A thin hardened rod, 4.72 mm across and 181.5 mm long, turns at 1,100 rpm, clockwise seen from the front, and must drive the sweep gear of a desk fan. Design the worm it carries. The mating bronze wheel has 40 right-hand teeth of module 0.7, is 6 mm wide, and its axis passes 18.7 mm from the rod's; each turn of the rod should move it by one tooth. With the overload clutch slipping, the wheel takes 0.175 N m. That pushes the rod backward, where a screw catches its end, 25 mm behind the wheel's axis. Forward, the rod must be held by a bush whose face lies 12.8 mm ahead of the wheel's axis. It all runs in grease, and 30,000 are made yearly.

One tooth a turn means a single start with a lead of 2.2 mm, right-hand like the wheel's teeth. The wheel's pitch radius is 14 mm, so the 18.7 mm centre distance leaves a worm of 9.4 mm pitch diameter. I turn it from C45 bar, thread included, to run against the bronze.

The thread is 16 mm long. In front of it a neck lets the threading tool run out, and then a collar ends 12.5 mm ahead of the wheel's axis. That leaves 0.3 mm to the bush, so the rod can't wander forward.

The worm is pressed on with 0.02 mm of interference, but only 8.5 mm of its 20.5 mm bore grips; the rest is opened to 5 mm. I estimate 4.3 kN to press it on, or 246 MPa in the rod. A full-length grip would need about 10 kN and nearly 600 MPa, which would risk buckling so thin a rod. Even 4.3 kN is too much for it unguided: the 156 mm ahead of the grip would buckle at about 2 kN. So the rod must be pressed in a guide that holds it closely from its front end up to the collar's place. The 37.5 mm left free then bear about 9 kN, even with no support at the tip. The load is only 12.5 N of thrust.

The model, in build123d:

```python
"""Worm."""

from math import pi, radians, tan
from build123d import *

MODULE = 0.7
WORM_D, WORM_L, LEAD = 9.4, 16, pi * MODULE  # one start
WORM_COLLAR = WORM_L / 2 + 4.5
DOWN = (Align.CENTER, Align.CENTER, Align.MAX)


def turned(profile):
    """A solid about z from corners (r, z) or (r, z, fillet radius)."""
    with BuildPart() as solid:
        with BuildSketch(Plane.XZ) as section:
            Polygon(*[p[:2] for p in profile], align=None)
            for r, z, radius in (p for p in profile if len(p) == 3):
                fillet(section.vertices().sort_by_distance((r, z, 0))[0], radius)
        revolve(axis=Axis.Z)
    return solid.part


WORM_TIP, WORM_ROOT, WORM_GAP = WORM_D / 2 + MODULE, WORM_D / 2 - 1.25 * MODULE, 0.5  # WORM_GAP: the groove's width at its root
WORM_PROFILE = [(WORM_TIP, -WORM_L / 2), (WORM_TIP, WORM_L / 2), (WORM_ROOT - 0.1, WORM_L / 2), (WORM_ROOT - 0.1, WORM_COLLAR - 1.5), (WORM_TIP, WORM_COLLAR - 1.5),
                (WORM_TIP, WORM_COLLAR)]
WORM_BORE, WORM_LEAD_IN = 4.7, (5, 12)

flank = WORM_GAP / 2 + (WORM_TIP + 0.1 - WORM_ROOT) * tan(radians(20))
with BuildPart() as groove:
    with BuildSketch(Plane.XZ):
        Polygon((WORM_ROOT, -WORM_GAP / 2), (WORM_TIP + 0.1, -flank), (WORM_TIP + 0.1, flank), (WORM_ROOT, WORM_GAP / 2), align=None)
    sweep(path=Edge.make_helix(LEAD, LEAD, WORM_ROOT), is_frenet=True)
with BuildPart() as worm:
    add(turned([(WORM_BORE / 2, WORM_PROFILE[0][1]), *WORM_PROFILE, (WORM_BORE / 2, WORM_PROFILE[-1][1])]).rotate(Axis.Z, 90))
    with Locations((0, 0, WORM_COLLAR)):
        Cylinder(WORM_LEAD_IN[0] / 2, WORM_LEAD_IN[1], align=DOWN, mode=Mode.SUBTRACT)  # a short grip, which the thin rod can be pressed into
    for turn in range(-5, 4):
        with Locations((0, 0, turn * LEAD)):
            add(groove.part, mode=Mode.SUBTRACT)

result = worm.part
```
